Four of these wheels, 4,000 a year, drive and guide the rubber tracks of a 0.38 kg indoor robot. Measured outward from the chassis' side face, the 3 mm shaft, 2.5 mm over its flat, ends at 7.27 mm, two screw heads 3.2 mm across and 1.3 mm high stand 4.5 mm from its axis, and the 20 mm wide track has its middle at 11 mm; inside, the track has cross teeth 1.4 mm wide and 1.1 mm high at 7.5 mm pitch when stretched, ten to a turn, and a middle row of lugs 6.6 mm wide and 3.2 mm high. The wheel has no other support than the shaft, passes up to 0.08 N m, and carries about 6 N from the stretched track.

With 4,000 a year, an injection mould pays, and ABS is stiff enough for 6 N. The wheel is two drums, each 6.1 mm wide, on a 7 mm neck. The 7.2 mm groove between them guides the lugs with 0.3 mm either side; two slides in the mould form it.

Ten ribs reach a radius of 11.4 mm, which gives the track its pitch. The drums are hollow, with 1.1 mm walls and 1.2 mm webs, so that they cool evenly, and have 1° of draft inside and 0.6° outside, ribs included. The inboard hollow also clears the screw heads: the hub starts 0.4 mm beyond them.

The shaft enters a D-bore until it meets the floor, which sets the wheel's place. The flat carries the torque. Two small ribs in the bore crush as the wheel is pressed on, and grip even if the bore comes out wide. The inboard rim also has 30 shallow notches.

The model, in build123d:

```python
"""Wheel. Two ribbed drums on a neck; the track's lugs run between them. z = 0 is the inboard rim."""

import math
from build123d import *

MIN = (Align.CENTER, Align.CENTER, Align.MIN)
TRACK_X = 40
WHEEL_W, DRUM_W, DRUM_R, DRUM_WALL, WEB = 19.4, 6.1, 10.1, 1.1, 1.2
WHEEL_RIBS, RIB_W, RIB_R = 10, 1.1, 11.4
RIM_NOTCHES, NOTCH_W, NOTCH_H = 30, 0.8, 0.4
NECK_D, CORE_D = 7, 4.4
HUB_D, HUB_Z = 6, 0.4
BORE_PRESS, CRUSH, CRUSH_R = 0.02, 0.15, 0.35  # two ribs in the bore yield to the shaft and grip it even where the bore comes out wide
DRAFT, WHEEL_FILLET, RIB_FILLET = 1, 0.5, 0.3
SHAFT_D, SHAFT_FLAT, SHAFT_L = 3, 2.5, 9.27
CHASSIS_W = 58
WALL = 2


def wheel_ribs():
    """The ribs on their drum, with rounded roots."""
    with BuildSketch() as ribs:
        Circle(DRUM_R)
        with PolarLocations(RIB_R, WHEEL_RIBS):
            Rectangle(RIB_R - DRUM_R + 0.5, RIB_W, align=(Align.MAX, Align.CENTER))
        fillet([v for v in ribs.vertices() if math.hypot(v.X, v.Y) < DRUM_R + 0.01], RIB_FILLET)
        Circle(DRUM_R - DRUM_WALL / 2, mode=Mode.SUBTRACT)
    return ribs.sketch


lean = math.tan(math.radians(DRAFT))
inner, outer = DRUM_W, WHEEL_W - DRUM_W
rim, bore = DRUM_R - DRUM_W * lean, DRUM_R - DRUM_WALL
floor, dish = bore - (DRUM_W - WEB) * lean, 0.2
stop = SHAFT_L - WALL - (TRACK_X - WHEEL_W / 2 - CHASSIS_W / 2)
hub_root, inner_root, outer_root = (HUB_D / 2 + 0.1, inner - WEB), (floor, inner - WEB), (floor, outer + WEB)
neck_roots, core_root = [(NECK_D / 2, inner + dish), (NECK_D / 2, outer - dish)], (CORE_D / 2 - 0.15, stop + WEB)
with BuildPart() as wheel:
    with BuildSketch(Plane.XZ) as section:
        Polygon((0, HUB_Z), (HUB_D / 2, HUB_Z), hub_root, inner_root, (bore, 0), (rim, 0), (DRUM_R, inner), *neck_roots, (DRUM_R, outer),
                (rim, WHEEL_W), (bore, WHEEL_W), outer_root, (CORE_D / 2, outer + WEB), core_root, (0, stop + WEB), align=None)
        fillet([section.vertices().sort_by_distance(root)[0] for root in (hub_root, inner_root, *neck_roots, outer_root, core_root)], WHEEL_FILLET)
    revolve(axis=Axis.Z)
    for level, way in ((inner, -1), (outer, 1)):
        extrude(Pos(0, 0, level) * wheel_ribs(), amount=way * DRUM_W, taper=DRAFT * 0.6)
    with PolarLocations(DRUM_R - DRUM_WALL / 2, RIM_NOTCHES, start_angle=180 / RIM_NOTCHES):
        Box(2 * DRUM_WALL, NOTCH_W, NOTCH_H, align=MIN, mode=Mode.SUBTRACT)
    # D-bore, pressed on until the shaft meets its floor; the flat carries the torque
    with BuildSketch():
        Circle((SHAFT_D - BORE_PRESS) / 2)
        with Locations((0, SHAFT_FLAT - SHAFT_D / 2)):
            Rectangle(2 * SHAFT_D, SHAFT_D, align=(Align.CENTER, Align.MIN), mode=Mode.SUBTRACT)
        with PolarLocations(SHAFT_D / 2 - CRUSH + CRUSH_R, 2, start_angle=225, angular_range=180):
            Circle(CRUSH_R, mode=Mode.SUBTRACT)
    extrude(amount=stop, mode=Mode.SUBTRACT)
    with Locations((0, 0, HUB_Z)):
        Cone(SHAFT_D / 2 + 0.3, SHAFT_D / 2 - 0.6, 0.9, align=MIN, mode=Mode.SUBTRACT)

result = wheel.part
```
